Guests take their dishes from this tray, which a waiter robot holds out 965 mm above the floor. Staff lift it off and wash it in the sink after each shift.

It rests on a flat carrier, 500 wide and 300 deep. With the carrier's middle and top face as datum, four catch buttons with 14 mm necks are cemented under the tray, 176 to each side and 105 fore and aft. They slide in the carrier, so the tray moves 20 back before it lifts.

It carries 10 kg of plates on a flat area of at least 500 x 300, and they must not slide off when the robot brakes. A guest may lean on the front edge with 200 N. Keep within 340 sideways and 240 fore and aft; behind that is a screen. It touches food. Quantity: 150 a year.

Dishes need a flat floor, a raised edge and a surface that wipes clean. White food-grade ABS, vacuum formed and routed round the rim, gives all three from one cheap tool.

The tray is 616 x 406 and 20 high, with 50 corner radii. Its sides slope at 45°, which leaves about 555 x 345 flat inside and lets a cloth reach everywhere. The floor meets the slope in a 7.5 radius, so no dirt sticks there. A 9 wide rim turns outward as a grip.

The underside is flat where the buttons go. The front edge overhangs the carrier by 53. The sloped side and rim stiffen that edge and spread a leaning hand over most of the width: 200 N x 53 mm on about 560 of 2.5 sheet is some 18 MPa, roughly half of what ABS bears. That spread is an estimate to be tested.

The part in build123d (millimetres):

```python
"""Tray."""

import functools
import math
from build123d import *

TRAY = (616, 406, 20)
TRAY_RIM = 9
TRAY_SLOPE = 45
TRAY_WALL = 2.5
TRAY_CORNER = 50
FOOT = (Align.CENTER, Align.CENTER, Align.MIN)


def tapered(plane, size, depth, draft, edge):
    """A block with round corners that widens by its draft from its face, on the plane, backward; the face's edge is rounded."""
    with BuildPart() as block:
        for z in (0, depth):
            grow = z * math.tan(math.radians(draft))
            with BuildSketch(plane.offset(-z)):
                RectangleRounded(size[0] + 2 * grow, size[1] + 2 * grow, size[2] + grow)
        loft(ruled=True)
        fillet(block.faces().sort_by(Axis(plane.origin, plane.z_dir))[-1].edges(), edge)
    return block.part


def grown(size, by):
    return (size[0] + 2 * by, size[1] + 2 * by, size[2] + by)


def inset(wall, draft):
    """How far the outline of a drafted block's face moves when the whole block loses a wall."""
    return wall * math.tan(math.radians(45 - draft / 2))


@functools.cache
def tray_body(wall=0.0):
    """The dish from below, with a flat flange that reaches past the rim."""
    depth, turn = TRAY[2] - TRAY_WALL, inset(wall, TRAY_SLOPE)
    floor = grown((*TRAY[:2], TRAY_CORNER), -TRAY_RIM - depth * math.tan(math.radians(TRAY_SLOPE)) - turn)
    with BuildPart() as body:
        add(tapered(Plane((0, 0, wall), (1, 0, 0), (0, 0, -1)), floor, depth, TRAY_SLOPE, 10 - wall))
        with Locations((0, 0, depth + wall)):
            Box(TRAY[0] + 80, TRAY[1] + 80, 30, align=FOOT)
        fillet(body.edges().filter_by_position(Axis.Z, depth + wall - 0.01, depth + wall + 0.01).filter_by(lambda e: abs(e.center().X) < TRAY[0] / 2 and abs(e.center().Y) < TRAY[1] / 2), 3 + wall)
    return body.part


with BuildPart() as tray:
    add(tray_body())
    add(tray_body(TRAY_WALL), mode=Mode.SUBTRACT)
    with BuildSketch():
        RectangleRounded(*TRAY[:2], TRAY_CORNER)
    extrude(amount=TRAY[2] + 1, mode=Mode.INTERSECT)

result = tray.part
```
